Four of these feet tie each belt conveyor to a slotted deck. Take the deck's top and the conveyor bed's vertical side as datums.

The bed has two M6 threads in its side, 26 mm above the deck and 45 mm apart along the belt. In the deck, two M8 screws stand 45 mm apart along the belt. Their line lies anywhere from 31.5 to 41.5 mm out from the bed's side, because the deck's slots don't match the conveyors' spacing. One design must serve every position, left and right.

The belt's top is 47 mm above the deck, and cups overhang it, so stay below that. Each foot carries 60 N of weight, and a person may push the conveyor sideways with 100 N per foot. We build 200 a year.

A bent angle joins a vertical face to a horizontal one in a single piece. At 200 a year it is laser-cut from 4 mm S235, bent once and powder-coated, with no tooling.

The upright is 43 mm high, 4 mm under the belt's top, with two 6.6 mm holes at 26 mm. The foot reaches 60 mm. Its two slots are centred 36.5 mm from the bed and let a screw sit 5.5 mm to either side, from 31 to 42 mm, which covers all the deck positions. The bracket is symmetrical about its middle, so left and right are one part.

A length of 84 mm leaves about 15 mm of metal beyond each M8 slot. The bend sees 100 N × 26 mm from a push and 60 N × 41.5 mm from weight, 5.1 N m together. Over an 84 × 4 mm section that is 23 MPa, far below yield. The inside radius equals the thickness, 4 mm.

The model, in CadQuery:

```python
"""Conveyor bracket."""

import cadquery as cq

CLEARANCE = {3: 3.4, 4: 4.5, 5: 5.5, 6: 6.6, 8: 9, 10: 11, 12: 13.5}
GRID = 45
DECK_Z = 855
ROLLER_Z = 881
BED_HALF = 76
BRACKET_L = 84
BRACKET_FOOT = 60
BRACKET_H = 43
BRACKET_T = 4

bend = 2 * BRACKET_T  # outer radius; the inner one equals the thickness

bracket = (
    cq.Workplane("XZ")
    .moveTo(0, BRACKET_H)
    .lineTo(0, bend)
    .tangentArcPoint((bend, 0), relative=False)
    .lineTo(BRACKET_FOOT, 0)
    .lineTo(BRACKET_FOOT, BRACKET_T)
    .lineTo(bend, BRACKET_T)
    .tangentArcPoint((BRACKET_T, bend), relative=False)
    .lineTo(BRACKET_T, BRACKET_H)
    .close()
    .extrude(BRACKET_L / 2, both=True)
    .edges("(|X and >Z) or (|Z and >X)")
    .fillet(5)
)

roller_holes = (
    cq.Workplane("YZ")
    .center(0, ROLLER_Z - DECK_Z)
    .rarray(GRID, 1, 2, 1)
    .circle(CLEARANCE[6] / 2)
    .extrude(BRACKET_T)
)

bed_slots = (
    cq.Workplane("XY")
    .center(2.5 * GRID - BED_HALF, 0)
    .rarray(1, GRID, 1, 2)
    .slot2D(11 + CLEARANCE[8], CLEARANCE[8])
    .extrude(BRACKET_T)
)

result = bracket.cut(roller_holes).cut(bed_slots)
```
